Upright shaft for a driven bumper wheel on a pool robot. A pinion turns it inside the dry hull, and the wheel sits outside. Heights in mm from the top face of the lower bush:

- Lower bush: bore 5, 7.7 deep, below 0.
- Pinion: 0.3 to 9.3, D-bore for a 6 mm shaft, 5.5 over the flat.
- Lip seal for a 6 mm shaft: 62.8 to 66.8.
- Upper bush: bore 6.2, from 67.1 to 73.2.
- Wheel: 73.3 to 93.3, same D-bore.
- A fixed boss above, bore 7, starts at 94.1. It should catch the shaft in a hard knock.
- The boss and the wheel come down blind over the shaft.
- Loads: 100 N sideways at the wheel's middle, 0.125 N m.
- Chlorinated or salt water. 20,000 a year.

Salt and chlorine under a seal lip call for 316 stainless. I turn it from 6 mm bright bar, so the seal and the upper bush run on the bar's own size.

The worst section is at the wheel's foot. There 100 N acts 10.1 mm above the bush, and the flatted section has a modulus of 19 mm³: 1,010 / 19 = 53 MPa, about a quarter of the yield strength.

The lower end is turned to 4.8 mm over 7.5 mm, and the step carries the spindle's weight on the bush. One milled flat takes the pinion and another the wheel. Between them the shaft stays round, because a flat would leak at the seal. The upper flat starts at 73.3 mm, and its end is the shelf the wheel rests on. There are no grooves to weaken the shaft.

The top reaches 101.8 mm, inside the boss, with 0.5 mm of play, or 0.6 mm toward the flat, whose edges touch first. Its last 5 mm taper, so it finds the wheel and boss blind.

The model, in CadQuery:

```python
"""Spindle."""

import cadquery as cq

FRONT_WHEEL = (212, 246, 129)
SHAFT_D = 6
SHAFT_FLAT = 5.5
PINION_L = 9
JOURNAL_D, JOURNAL_L, JOURNAL_CHAMFER, SPINDLE_Z = 4.8, 7.5, 1.2, 55.7
SPINDLE_TOP = 157.5
SPINDLE_POINT = (1.8, 5)
SPINDLE_L = SPINDLE_TOP - SPINDLE_Z


def journal(shoulder, way):
    """Corners (r, z) from the axis to the shoulder."""
    j, c, end = JOURNAL_D / 2, JOURNAL_CHAMFER, shoulder + way * JOURNAL_L
    return [(0, end), (j - c, end), (j, end - way * c), (j, shoulder), (SHAFT_D / 2, shoulder)]


def spindle_flats():
    """For the pinion and for the wheel, which each stop at their flat's end; between them the spindle is round for its seal."""
    return [(-JOURNAL_L, PINION_L + 0.5, SHAFT_FLAT), (FRONT_WHEEL[2] - SPINDLE_Z, SPINDLE_L, SHAFT_FLAT)]


def make_spindle():
    """Runs in the lower and the upper bush; under a hard knock its top leans on the fixed boss. z = 0 at the shoulder, which stands on the lower bush."""
    r = SHAFT_D / 2
    spindle = (
        cq.Workplane("XZ")
        .polyline([*journal(0, -1), (r, SPINDLE_L - SPINDLE_POINT[1]), (r - SPINDLE_POINT[0], SPINDLE_L), (0, SPINDLE_L)])
        .close()
        .revolve(360, (0, 0), (0, 1))
    )
    for start, end, across in spindle_flats():
        spindle = spindle.cut(
            cq.Workplane("XY", origin=(across - r, 0, start))
            .box(SHAFT_D, 2 * SHAFT_D, end - start, centered=(False, True, False))
        )
    return spindle


result = make_spindle()
```
